Inside a robot's connection box the bared screens of the motor cables are clamped and earthed, and this part carries the clamp across the box. The clamp stands on a base 20 mm wide and 86 long, and is held by two M5 screws from above, 17 and 73 mm to one side of the box's middle plane. On that line the box's inner side faces stand 146 mm from the middle, each spreading at 35° to the fore-and-aft direction. One M5 screw comes through each side there, 33 mm above the clamp's seat. The cables pull fore and aft with up to 50 N, 29 mm above the seat. The seat must conduct for the robot's whole life. 400 a year, indoors, behind gaskets.

The rail has to conduct, so paint is out. I use 3 mm mild steel, laser-cut, bent and zinc plated, which gives the clamp a bare metal seat that does not rust.

It is a strip about 21 mm wide, just enough for the clamp's 20 mm base. Its ends are cut at the box's 35°, so that the two upturned flanges lie flat on the side faces. Each flange is 26 mm wide with a 40 mm flat leg, tall enough to reach the side screw.

All four holes are 6.4 mm and take pressed-in M5 nuts. The clamp can then be screwed from above and the sides from outside, with no one holding a nut in a closed box.

The cables pull along the strip's width, its stiff direction. With 50 N some 45 mm off the middle the bending stress is about 15 MPa. The pull acts above the strip, though, and twists it too: the nearer end takes about 33 N, 34.5 mm below its side screw, so 1.1 Nm and about 20 MPa of shear. Together that is just under 40 MPa, against the 235 MPa at which the steel yields.

The part in CadQuery (millimetres):

```python
"""Screen rail. x runs fore and aft, with the clamp's two screws at x = -338, and y = 0 is the box's middle plane.
The underside is z = 0 and the clamp's seat z = 3; RAIL_Z and the 82 in RAIL_SCREW are heights above the underside of the robot's foot."""

import math
import cadquery as cq


def polar(radius, angle, centre=(0, 0)):
    return centre[0] + radius * math.cos(math.radians(angle)), centre[1] + radius * math.sin(math.radians(angle))


def both_sides(*half):
    return (*half, *((x, -y) for x, y in half[::-1]))


BOX_FACE = -422
BOX_HALF = 88
BOX_FLARE = 55
SHEET = 3
RAIL_Z, RAIL_LAP, RAIL_SCREW, SCREEN_AT = 46, (80, 106), (97, 82), (-338, 45)  # the rail across the box on which the motor cables' screens are clamped
SCREEN_NUTS = [(SCREEN_AT[0], SCREEN_AT[1] + y) for y in (-28, 28)]
CLINCH = {4: (5.4, 7.9), 5: (6.4, 8.7)}


def by_side(along, inward=0):
    """The place that lies so far along the box's side from its bend, and so far in from its inner face."""
    return polar(along, 90 - BOX_FLARE, polar(inward - SHEET, -BOX_FLARE, (BOX_FACE + 2 * SHEET, BOX_HALF)))


RAIL_END = by_side(sum(RAIL_LAP) / 2, 2 * SHEET)
LEG = 40
BEND = 2 * SHEET  # the outer radius of the bends

along_side = (*polar(1, 90 - BOX_FLARE), 0)
outward = (*polar(1, 180 - BOX_FLARE), 0)

plate = (
    cq.Workplane("XY")
    .polyline(both_sides(*(by_side(along, 2 * SHEET) for along in RAIL_LAP[::-1])))
    .close()
    .extrude(SHEET)
    .cut(cq.Workplane("XY").pushPoints(SCREEN_NUTS).circle(CLINCH[5][0] / 2).extrude(SHEET))
)

# The bend and its flat leg, drawn in section across the edge
flange = (
    cq.Workplane(cq.Plane(origin=(*RAIL_END, 0), xDir=outward, normal=along_side))
    .moveTo(0, 0)
    .threePointArc(polar(BEND, -45, (0, BEND)), (BEND, BEND))
    .lineTo(BEND, BEND + LEG)
    .lineTo(BEND - SHEET, BEND + LEG)
    .lineTo(BEND - SHEET, BEND)
    .threePointArc(polar(BEND - SHEET, -45, (0, BEND)), (0, SHEET))
    .close()
    .extrude((RAIL_LAP[1] - RAIL_LAP[0]) / 2, both=True)
)

screw = (*by_side(RAIL_SCREW[0], 2 * SHEET), RAIL_SCREW[1] - RAIL_Z)
flange = flange.cut(
    cq.Workplane(cq.Plane(origin=screw, xDir=(0, 0, 1), normal=outward))
    .circle(CLINCH[5][0] / 2)
    .extrude(2 * BEND)
)

result = plate.union(flange).union(flange.mirror("XZ"))
```
